We need the decorative border that frames the middle of the robot's glossy top, 60,000 a year. It should read as a metallic line.

The datum is the crest of the top panel, which is domed to a radius of 2,200 mm; x runs aft. The panel has an oval rebate 1 mm deep, made of two arcs of radius 57.1 mm about x −73 and x 60, joined by straight lines. The rebate's floor is 1.2 mm thick. It has eight slots, 3.2 × 2.4 mm, whose long sides point to the oval's middle: at x −60, −4 and 52 with y ±53.5, and on the centreline at x −126.5 and 113.5. A separate inlay fills the inside, up to arcs of radius 49.9 mm about the same centres, and stands 0.5 mm above the panel.

The panel is PC-ABS and may shrink differently from your part. The only loads are wiping and handling.

A border that carries nothing but has to look like metal can be a thin ABS moulding, sprayed afterwards. ABS takes paint well, and at this volume the oval comes out of one mould in one piece.

The ring is 6.6 mm wide and 246.6 × 113.6 mm overall, with arcs of 56.8 and 50.2 mm, which leaves 0.3 mm to the rebate and to the inlay. Both faces follow the panel's dome. It is 1.6 mm thick: 1 mm fills the rebate and 0.6 mm stands proud, so it also hides the inlay's edge, which is 0.1 mm lower.

Eight pegs of 2.25 mm drop into the slots. Across each slot they have 0.15 mm of play and so centre the ring. Along it they have 0.95 mm, meant for different shrinkage over the 240 mm between the end pegs. The ring itself needs room for that too: ABS and PC-ABS can differ by 0.2%, or 0.5 mm over its length, and the 0.3 mm on either side takes up 0.6 mm. With only 0.1 mm, the ring would jam in the rebate or on the inlay once the mouldings differed by 0.2 mm, or 0.08%. The pegs pass through the 1.2 mm ledge by 0.5 mm. They only locate; adhesive on the ledge holds the trim down. Solid, they would be thicker than the ring above them and leave sink marks, which metallic paint shows up. Each peg is therefore cored from its tip, 1.2 mm wide and 1.7 mm deep, so that its wall is only 0.5 mm.

CAD program (build123d, mm):

```python
"""Oval trim, in its place on the robot: z = 0 is the floor, and the top panel's crest is at x = y = 0, z = 78.6."""

import math
from functools import cache
from build123d import *

DRAFT = 0.6
SIDES = (-1, 1)  # left, right
DECK = 72
PANEL_R, PANEL_T, DOME_TOP, DOME_R, REBATE = 139, 2.2, 78.6, 2200, 1
OVAL_FRONT, OVAL_REAR, OVAL_R, TRIM_W, TRIM_PROUD = -73, 60, 57, 7, 0.6
TRIM_EASE = 0.2  # taken off either side of the trim's band, so that ring and panel may shrink differently
TRIM_PEGS = [(x, s * (OVAL_R - TRIM_W / 2)) for x in (-60, -4, 52) for s in SIDES] + [(OVAL_FRONT - OVAL_R + TRIM_W / 2, 0), (OVAL_REAR + OVAL_R - TRIM_W / 2, 0)]
TOWER_TOP = 60
ADD, CUT, KEEP = Mode.ADD, Mode.SUBTRACT, Mode.INTERSECT


def polar(r, angle, about=(0, 0)):
    return about[0] + r * math.cos(math.radians(angle)), about[1] + r * math.sin(math.radians(angle))


def outline(*corners):
    """A closed outline; a corner given as (middle, end) is reached by an arc."""
    here, edges = corners[0], []
    for step in (*corners[1:], corners[0]):
        if isinstance(step[0], tuple):
            edges.append(Edge.make_three_point_arc(here, *step))
            here = step[1]
        elif math.dist(here, step) > 1e-6:
            edges.append(Edge.make_line(here, step))
            here = step
    with BuildSketch() as s:
        add(Face(Wire(edges)))
    return s.sketch


def lobes(*circles):
    """The outline of a band drawn round circles (x, y, r), which are listed anticlockwise."""
    ways = [math.degrees(math.atan2(b[1] - a[1], b[0] - a[0]) - math.acos((a[2] - b[2]) / math.dist(a[:2], b[:2]))) for a, b in zip(circles, circles[1:] + circles[:1])]
    corners = []
    for (x, y, r), come, go in zip(circles, ways[-1:] + ways, ways):
        corners += [polar(r, come, (x, y)), (polar(r, come + (go - come) % 360 / 2, (x, y)), polar(r, go, (x, y)))]
    return outline(*corners)


def oval(r):
    return lobes((OVAL_FRONT, 0, r), (OVAL_REAR, 0, r))


def prism(sketch, z0, z1, draft=0, on=Plane.XY):
    """Solids from the sketch at z0 to z1, which narrow toward z1 by the draft."""
    solids = []
    for face in [f for s in (sketch if isinstance(sketch, list) else [sketch]) for f in s.faces()]:
        face, rise = face if face.normal_at().Z > 0 else -face, Vector(0, 0, abs(z1 - z0))
        solid = Solid.extrude_taper(face, rise, draft) if draft else Solid.extrude(face, rise)
        solids.append((solid if z1 > z0 else solid.mirror(Plane.XY)).moved(on.location * Pos(0, 0, z0)))
    return solids


def pad(sketch, z0, z1, draft=DRAFT, on=Plane.XY, mode=ADD):
    add(prism(sketch, z0, z1, draft, on), mode=mode)


def posts(centres, d, z0, z1, draft=DRAFT, on=Plane.XY, mode=ADD):
    """Round bosses of diameter d at z0."""
    h, way = abs(z1 - z0), (0, 0, math.copysign(1, z1 - z0))
    seats = [Plane((*c, z0), x_dir=(1, 0, 0), z_dir=way) for c in centres]
    solids = [Solid.make_cone(d / 2, d / 2 - h * math.tan(math.radians(draft)), h, s) if draft else Solid.make_cylinder(d / 2, h, s) for s in seats]
    add([s.moved(on.location) for s in solids], mode=mode)


def spun(*corners, x=0):
    """An outline of (r, z) revolved about the upright at x; its seam lies aft."""
    return Solid.revolve((Plane.XZ * outline(*corners)).face(), 360, Axis.Z).moved(Pos(x, 0, 0))


def dome_z(r, lift=0):
    return DOME_TOP + lift - DOME_R + math.sqrt(DOME_R**2 - r**2)


def dome(lift, r=PANEL_R + 4):
    """All that lies under the top panel's face, raised by lift."""
    return spun((0, TOWER_TOP), (r, TOWER_TOP), (r, dome_z(r, lift)), ((r / 2, dome_z(r / 2, lift)), (0, dome_z(0, lift))))


@cache
def make_oval_trim():
    with BuildPart() as p:
        pad(oval(OVAL_R - TRIM_EASE) - oval(OVAL_R - TRIM_W + TRIM_EASE), DECK, DOME_TOP + 2, 0)
        add(dome(TRIM_PROUD), mode=KEEP)
        add(dome(-REBATE), mode=CUT)
        for peg in TRIM_PEGS:
            posts([peg], 2.25, dome_z(math.hypot(*peg)), dome_z(math.hypot(*peg), -PANEL_T - 0.5), 0)
            # cored from the tip up to the ring, against sink marks
            posts([peg], 1.2, dome_z(math.hypot(*peg), -PANEL_T - 0.5), dome_z(math.hypot(*peg), -REBATE), mode=CUT)
    return p.part


result = make_oval_trim()
```
